Rotor vibration at 130 Hz must not reach a drone's camera. The camera and its mount, 12 g together, hang from a deck on four of these, so we need 400,000 a year.

Datum is the top of the lower plate, z up. That plate is 1.2 mm thick with a 2.5 mm hole. The deck's underside is 5.8 mm above it; the deck is also 1.2 thick, with a 7.2 mm hole on the same axis. The assembler reaches the joint only from above.

Keep the camera's vertical natural frequency below 45 Hz, and its sag under 0.5 mm, as a safety stop sits 0.8 mm away. Above the deck the part may be 10 mm across and 2 mm high; below the lower plate there are 3 mm free. It should work from 0 to 40 °C without getting stiff in the cold.

A plain rubber post between the two plates would be loaded along its length and come out far too stiff. I make a cup that hangs in the deck's hole, with a stem from the middle of its floor down to the plate. The floor, only 0.52 mm thick, bends.

I estimate 0.17 N/mm for 30 Shore A silicone, which stays soft in the cold. Four give 0.68 N/mm, so 12 g swings at 38 Hz and sags 0.17 mm. The stiffness needs testing, as it follows the floor's thickness closely.

The cup is 7.2 mm across, with a 9 mm flange on top of the deck and a small lip under it. The stem has a collar above the lower plate and a 3.4 mm barb below its 2.5 mm hole. It is hollow, closed at the tip, so a pin pushed in from above stretches it and draws the barb through. Liquid silicone is injected into a split mould, and the part strips off its core rod.

CAD program (CadQuery, mm):

```python
"""Damper."""

import cadquery as cq

WALL = 1.2
NOSE_DECK_Z = 46.2
PLATE_Z = 39.2
DAMPER_NECK = 2.5
DAMPER_D = 7.2
DAMPER_BORE = 1.4


def make_damper():
    """A cup whose thin floor bends, 0.17 N/mm at 30 Shore A: on four the camera's modes lie at 14, 37 and 62 Hz, under the rotors' 130 Hz.
    A pin in the hollow stem pushes it home from above. z = 0 is the top of the lower plate."""
    deck, rim, neck, hollow, skin, floor, rise = NOSE_DECK_Z - PLATE_Z - WALL, DAMPER_D / 2, DAMPER_NECK / 2, DAMPER_BORE / 2, 0.52, 3.6, 0.3
    top, barb = deck + WALL + 0.7, neck + 0.45
    points = [
        (0, -WALL - 1.8), (0.6, -WALL - 1.8), (barb, -WALL - 0.3), (barb, -WALL), (neck, -WALL), (neck, 0),
        (barb + 0.1, 0), (barb + 0.1, 0.55), (neck, 0.7), (neck, floor),
        (rim, floor + rise), (rim, deck - 0.6), (rim + 0.3, deck - 0.1), (rim + 0.3, deck), (rim, deck),
        (rim, deck + WALL), (rim + 0.9, deck + WALL), (rim + 0.9, top),
        (rim - skin, top), (rim - skin, floor + skin + 0.8 * rise), (hollow, floor + skin - 0.2 * rise),
        (hollow, -WALL - 0.4), (0, -WALL - 0.9),
    ]
    section = cq.Sketch().polygon(points + points[:1])
    for corner, r in (((rim, floor + rise), 1), ((rim - skin, floor + skin + 0.8 * rise), 1 - skin)):
        section = section.vertices(cq.selectors.NearestToPointSelector((*corner, 0))).fillet(r).reset()
    return cq.Workplane("XZ").placeSketch(section).revolve(360, (0, 0, 0), (0, 1, 0))


result = make_damper()
```
